This arm carries one motor and rotor of a folding toy drone. Datum: rotor axis x 0, y 0; arm's underside z 0; the hinge lies toward −x; mm.

- Hinge axis: (−73.5, 2.7). The body's slot runs from z 3.3 to 9.6. A 4.6 pivot rises from its floor to z 5.9; a 6.5 socket opens downward at z 9.45, 2.8 deep. The arm swings 122.6° toward +y.
- Motor: 7 x 16, lying along x, axis z 6, front face x −8.6. Its leads and a 3.2 x 1.25 plug must reach the body through the hinge.
- Crown gear: 14.9 across, z 3.3 to 8.8. Upper bush: 4 across, flange underside z 9.52. The rotor's hub turns above z 15.6, and its collar, 5.6 across, reaches down to z 12.
- A cover closes the underside; holes at (−10, ±6.4), (−49, 0) and (8.5, ±4), for 1.4 mm thread-forming screws. Its lugs reach up to z 2.8, and beyond x 1.8 its skirt takes the place of the pod's wall up to z 5.2. Its tongue, the spring of the hinge's detent, lies in the root from z 3.5 to 5.5 and bends from x −57.5.

Loads: thrust 0.42 N; a knock of 10 N upward at the rotor. The motor runs warm. 300,000 a year.

With everything loaded from below, the arm becomes a trough: 11 x 11 mm outside, walls 1 mm, open underneath, in moulded ABS that draws straight off its core. It widens to an 18.6 mm round pod over the gear. The screw bosses at (8.5, ±4) stand into the pod. Outside it they end at z 9.5; if they ended there inside too, below the roof, they would catch the core by 0.25 mm. So their part inside the pod runs up into the roof, to z 10.5, and tapers downward. It clears the crown gear by 0.3 mm.

The slot leaves only a flat root, 5.9 mm thick. It is solid but for a 5 mm channel for the leads and the cover's tongue. The knock bends it by 10 x 70 = 700 N mm just outboard of the pivot; with a section modulus of about 35 mm³ that is 20 MPa, about half of what ABS stands.

A bore below fits the pivot. Above it stands a 6.4 mm post, 2.7 mm high, with a bore of at least 4.4 mm that passes the plug, so the leads only twist.

Two ribs cradle the motor between end stops with 0.3 mm of play, and six slots above let its heat out. The upper bush presses into a 6 mm boss.

The part in CadQuery (millimetres):

```python
"""Rear left arm."""

import math
import cadquery as cq

WALL = 1.0
DRAFT = 1.0
PLAY = 0.1  # between mouldings that only meet
SCREW_PILOT = 1.1
REACH, CRANK, KNEE, STEP = 73.5, 2.7, -63, -55.5
HINGE = (-REACH, CRANK)
ARM_W, ARM_H = 11, 11
ROOT_Z0, ROOT_Z1, ROOT_R = 3.5, 9.4, 5.2  # the flat root that enters the body
CHANNEL_W, CHANNEL_R, ROOT_DECK = 5, 1.4, 2.2  # the root is solid but for a channel under its deck
VENTS, VENT_Y, VENT_W = [(-22, 4), (-16.4, 4), (-11.3, 3)], 2.7, 1.8  # middle and length
POD_R = 9.3
CROWN_STEPS = [(8.3, 11), (8.2, 11.8), (7.4, 11.9), (7.2, 12.5), (4.2, 13), (4.1, 11.5)]  # radius, height
SKIRT_X, SKIRT_R, SKIRT_H = 2.9, 9.2, 5.2
NECK_X, NECK_W = -7.7, 14
SIDE_LUGS = [(-10, s * 6.4) for s in (-1, 1)]
LUG_D, LUG_H, LUG_BOSS_D, LUG_BOSS_TOP = 3.8, 2.8, 3.1, 8.8
POD_SCREW_R = 9.4
POD_SCREW_ANGLE = 25
POD_LUGS = [(POD_SCREW_R * math.cos(math.radians(POD_SCREW_ANGLE)), s * POD_SCREW_R * math.sin(math.radians(POD_SCREW_ANGLE))) for s in (-1, 1)]
MID_LUG = 6.5  # the screw that holds the detent's tongue lies so far beyond the step
POST_D, POST_H, POST_BORE = 6.4, 2.7, 4.4  # the arm's hollow post, which the motor's plug passes
PIVOT_D, PIVOT_H, HINGE_PLAY, LEAD_IN = 4.6, 2.6, 0.1, 0.35  # the lower shell's pivot, on which the arm stands until the body is closed
LEAD_SLIT = 2.2
TONGUE_T = 2
TONGUE_ROOT = -2
LEDGE_L = 1.2
MOTOR_D = 7
MOTOR_L = 16
MOTOR_X, MOTOR_Z, CRADLES, MOTOR_END_PLAY = -8.6, 6, (-19.2, -13.6), 0.3
THRUST_Z = 9.5
BUSH_D = 4
BUSH_FLANGE = 0.5
BUSH_SEAT, BUSH_BOSS_D = BUSH_D - 0.05, 6
UPPER_BUSH_Z = THRUST_Z + 0.02


def tan(degrees):
    return math.tan(math.radians(degrees))


def polar(r, degrees, about=(0, 0)):
    return about[0] + r * math.cos(math.radians(degrees)), about[1] + r * math.sin(math.radians(degrees))


def rectangle(x0, x1, y0, y1, r=0):
    return [(x0, y0, r), (x1, y0, r), (x1, y1, r), (x0, y1, r)]


def outline(corners, z=0, inset=0):
    """A wire at height z through corners (x, y, radius), moved in by inset."""
    if sum(a[0] * b[1] - a[1] * b[0] for a, b in zip(corners, corners[1:] + corners[:1])) < 0:
        corners = corners[::-1]
    points, edges, ends = [cq.Vector(c[0], c[1], z) for c in corners], [], []
    for k, corner in enumerate(corners):
        a, b = (points[k] - points[k - 1]).normalized(), (points[(k + 1) % len(points)] - points[k]).normalized()
        turn, inward = math.atan2(a.cross(b).z, a.dot(b)), cq.Vector(0, 0, 1).cross(a + b).normalized()
        tip, way = points[k] + inward * (inset / math.cos(turn / 2)), math.copysign(1, turn)
        r = max(corner[2] - way * inset, 0.2) if len(corner) > 2 and corner[2] else 0
        run = r * math.tan(abs(turn) / 2)
        ends.append((tip - a * run, tip + inward * (way * r * (1 / math.cos(turn / 2) - 1)), tip + b * run) if r else (tip,))
    for here, following in zip(ends, ends[1:] + ends[:1]):
        edges += [cq.Edge.makeThreePointArc(*here)] if len(here) > 1 else []
        edges.append(cq.Edge.makeLine(here[-1], following[0]))
    return cq.Wire.assembleEdges(edges)


def prism(corners, root, tip, inset=0, draft=DRAFT):
    """A pad or pocket with that outline at height root; toward tip it narrows by the draft."""
    wires = [outline(corners, root, inset), outline(corners, tip, inset + abs(tip - root) * tan(draft))]
    return cq.Workplane(obj=cq.Solid.makeLoft(wires, True))


def boss(places, d, root, tip, draft=DRAFT / 2):
    """Round posts or holes, d across at height root, that narrow by the draft toward tip."""
    radii = [d / 2, d / 2 - abs(tip - root) * tan(draft)]
    if draft:
        post = cq.Solid.makeCone(*(radii if tip > root else radii[::-1]), abs(tip - root))
    else:
        post = cq.Solid.makeCylinder(d / 2, abs(tip - root))
    return (
        cq.Workplane(origin=(0, 0, min(root, tip)))
        .pushPoints(places)
        .eachpoint(lambda place: post.moved(place), True)
    )


def bore(places, d, mouth, floor, draft=0):
    return boss(places, d, mouth, floor, draft)


def block(x0, x1, y0, y1, z0, z1):
    return cq.Workplane(origin=((x0 + x1) / 2, (y0 + y1) / 2, (z0 + z1) / 2)).box(abs(x1 - x0), abs(y1 - y0), abs(z1 - z0))


def turned(profile):
    """Revolves a profile of (x, z) points."""
    return cq.Workplane("XZ").polyline(profile).close().revolve(360, (0, 0, 0), (0, 1, 0))


def across(profile, width):
    """Extrudes a profile of (x, z) points to both sides."""
    return cq.Workplane("XZ").polyline(profile).close().extrude(width / 2, both=True)


# direction of the cranked root, from the hinge outward
NECK_ANGLE = -math.degrees(math.atan2(CRANK, KNEE + REACH))


def on_neck(along, beside):
    return polar(beside, NECK_ANGLE + 90, polar(along, NECK_ANGLE, HINGE))


def arm_plan():
    half, mitre = ARM_W / 2, ARM_W / 2 * tan(-NECK_ANGLE / 2)
    return [(-4, -half), (-4, half), (KNEE + mitre, half, 7), (*on_neck(-ROOT_R, ROOT_R), ROOT_R - 0.15),
            (*on_neck(-ROOT_R, -ROOT_R), ROOT_R - 0.15), (KNEE - mitre, -half, 7)]


def channel_plan(flare=3):
    """The root's channel, from the wall round the pivot to where it flares into the hollow arm."""
    half, start = CHANNEL_W / 2, PIVOT_D / 2 + WALL
    mitre = half * tan(-NECK_ANGLE / 2)
    side = [(0, half + flare), (STEP + 6, half + flare), (STEP - 0.5, half)]
    return [*side, (KNEE + mitre, half, 4), *[(*on_neck(start, s * half), CHANNEL_R) for s in (1, -1)],
            (KNEE - mitre, -half, 7), *[(x, -y) for x, y in reversed(side)]]


def underside():
    """The arm's lower face from the root to the pod, as (x, z) points."""
    return [(-REACH - 20, ROOT_Z0), (STEP - 2, ROOT_Z0), (STEP + 3.5, 0), (20, 0)]


def under_arm():
    line = underside()
    return across([*line, (line[-1][0], -40), (line[0][0], -40)], 60)


def over_root():
    """What the step takes off the arm's top: the root rises to meet the top on the outer side, and leaves a triangular facet."""
    rows = [(-REACH - 12, 0, ROOT_Z1, ROOT_Z1), (STEP - 5.5, 0, ROOT_Z1, ROOT_Z1), (STEP - 1, 0.8, ARM_H - 0.3, ROOT_Z1 - 0.2),
            (STEP - 0.5, 3.2, ARM_H + 0.1, ARM_H + 0.1)]
    half = ARM_W / 2 + 0.2
    wires = [cq.Wire.makePolygon([cq.Vector(x + skew * (y + half) / ARM_W, y, z)
                                  for y, z in [(-16, outer), (-half, outer), (half, inner), (16, inner), (16, 20), (-16, 20)]], close=True)
             for x, skew, outer, inner in rows]
    return cq.Workplane(obj=cq.Solid.makeLoft(wires, True)).clean()


def arm_room(wall=WALL):
    r = POD_R - wall
    return (
        prism(arm_plan(), -1, ARM_H - wall, wall - tan(DRAFT))
        .cut(across([(-REACH - 12, ROOT_Z1 - wall), (STEP + 0.5, ROOT_Z1 - wall), (STEP + 4, ARM_H + 0.2 - wall), (-REACH - 12, ARM_H + 0.2 - wall)], 40))
        .union(turned([(0, -1), (r + tan(DRAFT), -1), (r - 10 * tan(DRAFT), 10), (r - 1.6, CROWN_STEPS[-1][1] - wall / 2 + 0.3),
                       (5.9 - wall, CROWN_STEPS[-1][1] - wall / 2 + 0.5), (5.6 - wall, CROWN_STEPS[-1][1] - wall), (0, CROWN_STEPS[-1][1] - wall)]))
    )


SKIRT_SEAM = (POD_R ** 2 - SKIRT_R ** 2 + SKIRT_X ** 2) / (2 * SKIRT_X)  # where the cover's skirt comes out of the pod


def cover_notches():
    """Room in the housing's wall for the cover's lugs and skirt."""
    return (
        prism(rectangle(SIDE_LUGS[0][0] - LUG_D / 2 - PLAY, SIDE_LUGS[0][0] + LUG_D / 2 + PLAY, -POD_R, POD_R), LUG_H, -1, draft=-DRAFT / 2)
        .union(prism(rectangle(SKIRT_SEAM - 2 * PLAY, 18, -14, 14), -1, SKIRT_H))
    )


def motor_seat():
    return (
        cq.Workplane("YZ", origin=(MOTOR_X - MOTOR_L / 2, 0, MOTOR_Z))
        .circle(MOTOR_D / 2)
        .extrude((MOTOR_L + MOTOR_END_PLAY) / 2, both=True)
    )


def root_lining(deck):
    """Fills the root round its channel and the pivot's bore."""
    hollow = (
        prism(channel_plan(), 0, ARM_H)
        .union(prism([on_neck(*p[:2]) for p in rectangle(0, PIVOT_D, -LEAD_SLIT / 2, LEAD_SLIT / 2)], 0, ARM_H, draft=DRAFT / 2))
        .union(boss([HINGE], PIVOT_D + HINGE_PLAY, 0, ROOT_Z0 + PIVOT_H, draft=0))
        .union(boss([HINGE], PIVOT_D + HINGE_PLAY, ROOT_Z0 + PIVOT_H, ARM_H, DRAFT))
        .union(boss([HINGE], PIVOT_D + HINGE_PLAY + 2 * LEAD_IN, ROOT_Z0, ROOT_Z0 + LEAD_IN + PLAY, 45))
        .cut(across([(-REACH - 12, deck), (STEP - 0.5, deck), (STEP + 5, ARM_H - 0.5), (STEP + 5, 15), (-REACH - 12, 15)], 40))
    )
    return (
        arm_room(WALL / 2)
        .intersect(block(-REACH - 12, STEP + 4.5, -20, 20, 0, ARM_H))
        .cut(under_arm())
        .cut(hollow)
    )


def arm_housing():
    inner, ceiling = ARM_W / 2 - WALL / 2, ARM_H - WALL / 2
    deck, tongue = ROOT_Z1 - ROOT_DECK, STEP + TONGUE_ROOT
    mid_lug = (STEP + MID_LUG, 0)
    housing = (
        prism(arm_plan(), 0, ARM_H)
        .faces(">Z").edges("|X").fillet(0.5)
        .cut(over_root())
        .union(prism(rectangle(NECK_X, -3, -NECK_W / 2, NECK_W / 2, 0.7), 0, ARM_H - 0.2))
        .union(turned([(0, 0), (POD_R, 0), (POD_R - 0.18, ARM_H - 0.5), (POD_R - 0.3, ARM_H - 0.12), (POD_R - 0.65, ARM_H + 0.05),
                       *[(r, z + 0.05 * (k == 0)) for k, (r, z) in enumerate(CROWN_STEPS)], (0, CROWN_STEPS[-1][1])]))
        .cut(under_arm())
        .cut(arm_room())
        .cut(cover_notches())
        .union(root_lining(deck))
    )
    for s in (-1, 1):  # ledges from under which the detent's tongue bends
        housing = housing.union(prism(rectangle(tongue, tongue + LEDGE_L, s * LEAD_SLIT / 2, s * CHANNEL_W * 0.6), deck + 0.3, ROOT_Z0 + TONGUE_T, draft=0))
    # screw bosses; those at the sides are open on top, and have a small web
    housing = housing.union(boss(SIDE_LUGS, LUG_BOSS_D, LUG_H, LUG_BOSS_TOP))
    for x, y in SIDE_LUGS:
        s = math.copysign(1, y)
        housing = housing.union(prism([(x, s * inner), (x, y), (x - LUG_D / 2, y), (x - LUG_D / 2 - 1.2, s * inner)], LUG_H, LUG_BOSS_TOP - 0.5))
    housing = housing.union(boss(POD_LUGS, LUG_BOSS_D, SKIRT_H, LUG_BOSS_TOP + 0.7))
    # in the pod they run up into the roof and taper downward, so that the core draws
    inside = boss([(0, 0)], 2 * POD_R - WALL, SKIRT_H, ceiling, draft=0).intersect(boss(POD_LUGS, LUG_BOSS_D + 0.2, ceiling, SKIRT_H))
    housing = (
        housing.union(inside)
        .union(boss([mid_lug], LUG_BOSS_D + 0.2, ceiling, LUG_H))
        .cut(bore(SIDE_LUGS, SCREW_PILOT, LUG_H, LUG_BOSS_TOP))
        .cut(bore(POD_LUGS, SCREW_PILOT, SKIRT_H, LUG_BOSS_TOP - 0.2))
        .cut(bore([mid_lug], SCREW_PILOT + 0.05, LUG_H, ARM_H - WALL, 0.6 * DRAFT))
    )
    # motor cradle with a stop at each end
    for x in CRADLES:
        housing = housing.union(prism(rectangle(x - 0.5, x + 0.5, -inner, inner), ceiling, MOTOR_Z + PLAY, draft=DRAFT / 2))
    housing = (
        housing.union(prism(rectangle(MOTOR_X - 0.9, MOTOR_X + 0.9, -2.4, 2.4), ceiling, MOTOR_Z + 2.2, draft=0))
        .union(prism(rectangle(MOTOR_X - MOTOR_L - 1.2, MOTOR_X - MOTOR_L - MOTOR_END_PLAY / 2, -2.4, 2.4), ceiling, MOTOR_Z + 1.6, draft=0))
        .cut(motor_seat())
    )
    for x in (STEP + MID_LUG, -28):  # ribs on which the cover lies
        for s in (-1, 1):
            housing = housing.union(prism(rectangle(x - 0.55, x + 0.55, s * 3.6, s * inner), ceiling, WALL, draft=DRAFT / 2))
    # seat of the upper bush
    housing = (
        housing.union(boss([(0, 0)], BUSH_BOSS_D, CROWN_STEPS[-1][1] - WALL / 2, UPPER_BUSH_Z + BUSH_FLANGE))
        .cut(bore([(0, 0)], BUSH_SEAT, UPPER_BUSH_Z, ARM_H + 1))
    )
    # hinge post, through which the leads rise
    post = boss([HINGE], POST_D, ROOT_Z1 - 0.1, ROOT_Z1 + POST_H, draft=0).faces(">Z").edges().chamfer(LEAD_IN)
    housing = housing.union(post).cut(bore([HINGE], POST_BORE + 0.1, deck, ROOT_Z1 + POST_H, 0.6 * DRAFT))
    for x, length in VENTS:
        housing = housing.cut(
            cq.Workplane(origin=(0, 0, ARM_H + 0.1))
            .pushPoints([(x, -VENT_Y), (x, VENT_Y)])
            .slot2D(length, VENT_W)
            .extrude(-WALL - 0.2)
        )
    return housing


result = arm_housing()
```
